We need one frame a year for the driven thigh of a hydraulic robot. Datum: the hip's sideways axis, along y; x points inward, y back, z up.

- **Hip:** a tongue 44 mm wide turns on a 12 mm pin in flanged bushes (14 outside, 7 long). An angle sensor sits on the back: pilot 24, M3 screws at z ±16.2.
- **Cylinder:** a barrel 44 mm wide along y, swinging on an 8 mm pin at x 42, z −188. Its oil fittings point forward and back near x 20, z −128.
- **Below:** a rotary actuator, 88 across, rear face at z −217, four M5 screws at x ±36, y ±12. Its sensor, 38 across, stands 13 up from that face.
- **Front:** a cover strip seats at y −58, on paired M3 screws at x ±6, z −188 and −210. An oil manifold takes M4 at x 36, z −147 and −167.
- **Outer side:** a bar that shields the actuator seats at x −44, on M4 screws at y −20 and 0, z −210.
- **Back:** a clip for the cable takes one M4 at x 46, z −165.

The cylinder can peak at 10 kN. The knee bends the lower end with 77 N m.

The tongue and the barrel share one width, so a single channel 45 mm wide serves both, with 0.5 mm of play a side. The frame is milled from solid 7075-T6, which keeps both bush seats and both pin holes in line in one piece.

The cheeks are 8 mm thick. At 10 kN the tail pin presses on two seats of 8 × 8 mm: 78 MPa. The inner edge swells to x 55, which leaves 9 mm of metal beside that pin.

A 14 mm floor joins the cheeks and takes the actuator's screws. A 40 mm hole in it swallows the sensor. One window in each cheek lets the oil fittings out, and a second, taller one stands beside it. Both have 6.5 mm corners for the cutter.

A rail 19 mm wide runs down the front to meet the cover strip at y −58. It has nine pairs of M3 threads, so other covers can go above the strip.

The part in FreeCAD (millimetres):

```python
"""Thigh frame."""

import math
import FreeCAD as App
import Part
from FreeCAD import Vector

X, Y, Z = Vector(1, 0, 0), Vector(0, 1, 0), Vector(0, 0, 1)  # the robot's left, its back, up
SIDE = App.Rotation(Vector(1, 1, 1), 120), X  # how an outline is turned, and the axis square to it
FRONT = App.Rotation(X, 90), Y
THIGH_FLANGE = 284
PITCH = {3: 0.5, 4: 0.7}
CLEAR = {5: 5.5}
LEAD_IN = 0.5
SIDE_PLAY = 0.5
POT_SCREW = 16.2
POT_ROOM = 40
POT_PILOT = 24
RECESS = 2
PIN_BUSH = 14


def grid(u, v):
    return [(u, v), (-u, v), (-u, -v), (u, -v)]


def O(u, v, r):
    """In an outline: a circle that the outline runs round. The other entries are corners, (u, v) or (u, v, radius)."""
    return u, v, r, "round"


LARGE_VANE = dict(body=88, chamber=27, flange_t=6, bearing=("16005", 47, 8, 33.3), m=5, mount=grid(36, 12))
SPIGOT = 5
REAR_WALL = 13
FLEXURE = 6
RACE_COLLAR = (1.25, 1)
race = LARGE_VANE["flange_t"] + FLEXURE + RACE_COLLAR[1]
mouth = race + LARGE_VANE["bearing"][2] + 1
floor = mouth + SPIGOT
roof = floor + LARGE_VANE["chamber"]
rear = roof + REAR_WALL
LARGE_RAM = dict(size=44)
TAIL_PIN = 8
CHEEK = 8
CHEEK_R = 21
gap = LARGE_RAM["size"] / 2 + SIDE_PLAY
fork = gap + CHEEK
THIGH_TAIL = (42, -188)
THIGH_BASE, THIGH_BASE_T = THIGH_FLANGE - rear, 14
THIGH_FRONT = [O(0, 0, CHEEK_R), (-CHEEK_R, -66, 20), (-44, -110, 20), (-44, -THIGH_BASE), (44, -THIGH_BASE), (55, -200, 6), (55, -104, 12), (CHEEK_R, -66, 20)]
THIGH_WINDOWS, THIGH_MANIFOLD = [(10.5, -141, 44, -112), (-36, -190, -15, -118)], (36, -157)
RAIL_W, RAIL_Y, RAIL_TOP, RAIL_HOLES = 19, -58, -16, range(34, 220, 22)
DRUM_BAR_SCREWS = [(-20, -210), (0, -210)]
MANIFOLD_SCREW = 10
THIGH_CLIP = (46, fork, -165)
SEAM_PITCH = 12


def tangent_arc(a, way, b):
    """An arc in the XY plane from a to b that leaves a along way."""
    chord = b - a
    half = math.atan2(way.cross(chord).z, way.dot(chord))
    middle = (a + b) * 0.5 + Vector(chord.y, -chord.x, 0) * (math.tan(half / 2) / 2)
    return Part.Arc(a, middle, b).toShape()


def outline(points):
    """A face in the XY plane whose edge runs counterclockwise through corners, each with its radius, and round circles O(...)."""
    spots = [Vector(p[0], p[1], 0) for p in points]
    radii, lines = [p[2] if len(p) == 4 else 0 for p in points], []
    for k, a in enumerate(spots):
        j = (k + 1) % len(spots)
        run = spots[j] - a
        angle = math.degrees(math.acos((radii[k] - radii[j]) / run.Length))
        out = App.Rotation(Z, -angle).multVec(run * (1 / run.Length))
        lines.append([a + out * radii[k], spots[j] + out * radii[j]])
    ways = [(b - a) * (1 / (b - a).Length) for a, b in lines]
    for k, p in enumerate(points):
        turn = math.atan2(ways[k - 1].cross(ways[k]).z, ways[k - 1].dot(ways[k]))
        if len(p) == 3 and abs(turn) > 1e-3:
            back = p[2] * math.tan(abs(turn) / 2)
            lines[k - 1][1], lines[k][0] = spots[k] - ways[k - 1] * back, spots[k] + ways[k] * back
    edges = []
    for k, (a, b) in enumerate(lines):
        if (a - lines[k - 1][1]).Length > 1e-6:
            edges.append(tangent_arc(lines[k - 1][1], ways[k - 1], a))
        if (b - a).Length > 1e-6:
            edges.append(Part.LineSegment(a, b).toShape())
    return Part.Face(Part.Wire(edges))


def rect(u0, v0, u1, v1, r=0):
    return [(u, v, r)[: 3 if r else 2] for u, v in ((u0, v0), (u1, v0), (u1, v1), (u0, v1))]


def slab(plane, points, a=-500, b=500):
    """Extrudes an outline from a to b along the axis square to its plane."""
    turn, axis = plane
    face = outline(points)
    face.Placement = App.Placement(axis * a, turn)
    return face.extrude(axis * (b - a))


def drill(p, spots, way, d, depth, thread=0, mouth=0, pitch=0):
    """Holes from spots along way."""
    tools = []
    for at in spots:
        at = Vector(at)
        if 0 < thread < depth:
            tools.append(Part.makeCylinder(d / 2, thread, at, way))
            tools.append(Part.makeCylinder((d - pitch) / 2, depth, at, way))
        else:
            tools.append(Part.makeCylinder(d / 2, depth, at, way))
        if mouth:
            tools.append(Part.makeCone(mouth / 2, d / 2, (mouth - d) / 2, at, way))
    for tool in tools:
        p = p.cut(tool)
    return p


def ream(p, spots, way, d, depth):
    """H7 holes with a lead-in."""
    return drill(p, spots, way, d, depth, mouth=d + 2 * LEAD_IN)


def tap(p, spots, way, m, depth, through=False):
    pitch = PITCH[m]
    return drill(p, spots, way, m, depth + (0 if through else 2.5 * pitch), depth, pitch=pitch)


def fork_holes(p, at, out, tail):
    """Recessed bush seats in line through both cheeks, the potentiometer's screws on the side out, and the cylinder's tail pin."""
    face = Vector(at) + out * fork
    p = ream(p, [face], -out, POT_PILOT, RECESS)
    p = drill(p, [Vector(at) - out * fork], out, POT_PILOT, RECESS)
    p = ream(p, [face - out * RECESS], -out, PIN_BUSH, 2 * (fork - RECESS))
    p = tap(p, [face + Z * z for z in (-POT_SCREW, POT_SCREW)], -out, 3, CHEEK, through=True)
    return ream(p, [face + Vector(tail)], -out, TAIL_PIN, 2 * fork)


def mount_holes(p, v, z, thick, room=0):
    """Where a vane's housing is screwed on, with room for its potentiometer."""
    p = drill(p, [(0, 0, z)], Z, POT_ROOM, thick + room)
    return drill(p, [(x, y, z) for x, y in v["mount"]], Z, CLEAR[v["m"]], thick)


p = slab(FRONT, THIGH_FRONT, -fork, fork)
p = p.cut(slab(SIDE, rect(-gap, THIGH_BASE_T - THIGH_BASE, gap, 40, 6)))
for window in THIGH_WINDOWS:
    p = p.cut(slab(FRONT, rect(*window, 6.5)))
p = p.fuse(slab(FRONT, rect(-RAIL_W / 2, -THIGH_BASE, RAIL_W / 2, RAIL_TOP), RAIL_Y, -fork)).removeSplitter()
p = fork_holes(p, (0, 0, 0), Y, (THIGH_TAIL[0], 0, THIGH_TAIL[1]))
p = mount_holes(p, LARGE_VANE, -THIGH_BASE, THIGH_BASE_T, 4)
p = tap(p, [(x, RAIL_Y, -z) for x in (-SEAM_PITCH / 2, SEAM_PITCH / 2) for z in RAIL_HOLES], Y, 3, 7)
p = tap(p, [(THIGH_MANIFOLD[0], -fork, THIGH_MANIFOLD[1] + z) for z in (-MANIFOLD_SCREW, MANIFOLD_SCREW)], Y, 4, CHEEK, through=True)
p = tap(p, [(-LARGE_VANE["body"] / 2, y, z) for y, z in DRUM_BAR_SCREWS], X, 4, 11)
p = tap(p, [THIGH_CLIP], -Y, 4, CHEEK, through=True)

result = p
Part.show(result)
```
